- Carries the torque of an exoskeleton joint from a strain wave gear's flexible cup to the moving arm: 110 N m at peak, both ways. Heights are from the bearing's outer face, inward.
- Crossed roller bearing: bore 70 mm, from 0 to 8. This part holds its inner ring.
- Arm: flat face at 0, with a centring stub of 19.98 mm diameter and 1.5 high.
- Cup: outside 63.8 mm, flexing as it runs. Its boss, 42 mm across with a 20 mm bore, lies from 3 to 6; a tapped ring with a 19.92 mm hole, pressed on this part, clamps it from 6 to 13.
- Eight M5 screws on a 32 mm circle go from the arm through all of them. Two opposite ones run inside hollow dowels, 7 mm outside and 5.3 inside.
- Fixed parts: a ring of 80 mm bore from 8 to 10, the gear's rim beyond.
- Greased, sealed. 80 a year.

Everything here must run true to the bearing, so I turn the seat and the pilot bore from 7075 bar. The recess for the cup is turned too.

The seat is 0.012 mm over 70, a light press. A shoulder of 75 mm diameter, 1.2 thick, holds the inner ring against the arm and clears the fixed ring of 80. The recess is 65.2 mm wide, so the cup has 0.7 mm all round to flex. A spigot of 19.98 mm, 7.5 high, centres the cup and takes the clamp ring, which is a press of 0.06 mm.

The floor is 3 mm, set by the boss's place. On a 16 mm radius, 110 N m is 6.9 kN, too close to what eight M5 screws hold by friction. Two holes are therefore reamed to 6.98 mm for the dowels. If they took it all, each would press the floor with 3,440 / (7 × 3) = 164 MPa, a third of 7075's yield.

A 20 mm bore, 1.7 deep, receives the arm's stub.

The model, in CadQuery:

```python
"""Output flange. Carries the flexspline inside and the crossed roller bearing outside.

The bearing's outer face, height 0 in the brief, is at Z = -25.5 here; +Z runs inward.
"""

import cadquery as cq

CLEAR = {2.5: 2.9, 3: 3.4, 4: 4.5, 5: 5.5, 6: 6.6}
CUP_R = 31.9
BOSS_BORE = 20
BOSS_Z = (-22.5, -19.5)
BOSS_PCD = 32
BOSS_SCREWS = 8
SPIGOT_D = BOSS_BORE - 0.02
HOLLOW_D = 7
ROLLER_D = 70
ROLLER_Z = (-25.5, -17.5)
PRESS, TIGHT = 0.02, 0.012  # seats of bearings and dowels are so much under size, and turning journals so much over

(z0, z1), seat, pilot, top = ROLLER_Z, (ROLLER_D + TIGHT) / 2, BOSS_BORE / 2, BOSS_Z[1] + 4.5
flange = (
    cq.Workplane("XZ")
    .polyline([
        (0, z0 + 1.7), (pilot, z0 + 1.7), (pilot, z0 + 0.3), (pilot + 0.3, z0),
        (seat - 0.3, z0), (seat, z0 + 0.3), (seat, z1), (seat + 2.5, z1),
        (seat + 2.5, z1 + 1.2), (CUP_R + 0.7, z1 + 1.2), (CUP_R + 0.7, BOSS_Z[0]),
        (SPIGOT_D / 2, BOSS_Z[0]), (SPIGOT_D / 2, top - 0.4), (SPIGOT_D / 2 - 0.4, top), (0, top),
    ])
    .close()
    .revolve(360, (0, 0, 0), (0, 1, 0))
)

screw_holes = (
    cq.Workplane("XY", origin=(0, 0, z0))
    .polarArray(BOSS_PCD / 2, 22.5, 360, BOSS_SCREWS)
    .circle(CLEAR[5] / 2)
    .extrude(BOSS_Z[0] - z0)
)
hollow_holes = (
    cq.Workplane("XY", origin=(0, 0, z0))
    .polarArray(BOSS_PCD / 2, 22.5, 360, 2)
    .circle((HOLLOW_D - PRESS) / 2)
    .extrude(BOSS_Z[0] - z0)
)

result = flange.cut(screw_holes).cut(hollow_holes)
```
